Two windows in the side of a cast robot arm give access to the cable harness inside, and one removable cover has to close both. From the centre of the machined seat, with y along the arm, the windows are 80 x 130 mm with 30 mm corners, centred at (2, −110) and (0, 110). M4 threads, 7.5 mm deep, lie at (±44, ±192) and (±52, 0). The seat is flat and measures 126 x 412 mm. The cover sees coolant mist, chips and the odd knock, but carries nothing. Fitters take it off to reach the harness clip. 1,500 arms a year have one each.

With a flat seat and no load, a flat plate does the job: 1.9 mm DC01 steel, laser-cut and painted. A moulding of this length would need a large tool and gain nothing.

The plate is 124 x 410 mm, 1 mm inside the seat on every side, so no edge stands out to catch. Beyond the windows that leaves a land of at least 20 mm along the sides and 30 mm at the ends, room for the screws and a bead of sealant. The corners have a 28 mm radius, and the corner holes still keep 10 mm from hole centre to edge.

The two middle screws hold the long edges down between the windows; without them each edge would run 384 mm unheld. All six holes are 4.5 mm, which gives the M4 screws 0.25 mm of play all round.

CAD program (CadQuery, mm):

```python
"""Arm cable cover."""

import cadquery as cq

CLEAR = {3: 3.4, 4: 4.5, 5: 5.5, 6: 6.6, 8: 9, 10: 11, 12: 13.5, 16: 18}  # ISO 273, medium series; for M16 that has 17.5


def corners(width, height, x=0, y=0):
    return tuple((x + i * width / 2, y + j * height / 2) for i, j in ((1, 1), (-1, 1), (-1, -1), (1, -1)))


ARM_COVER = (124, 410)
ARM_COVER_T = 1.9
ARM_COVER_SCREWS = (*corners(88, 384), (-52, 0), (52, 0))


def cover_plate(size, radius, screws, thickness):
    return (
        cq.Workplane("XY")
        .rect(*size)
        .extrude(thickness)
        .edges("|Z")
        .fillet(radius)
        .faces(">Z")
        .workplane(origin=(0, 0, thickness))
        .pushPoints(screws)
        .hole(CLEAR[4])
    )


def arm_cover_plate():
    return cover_plate(ARM_COVER, 28, ARM_COVER_SCREWS, ARM_COVER_T)


result = arm_cover_plate()
```
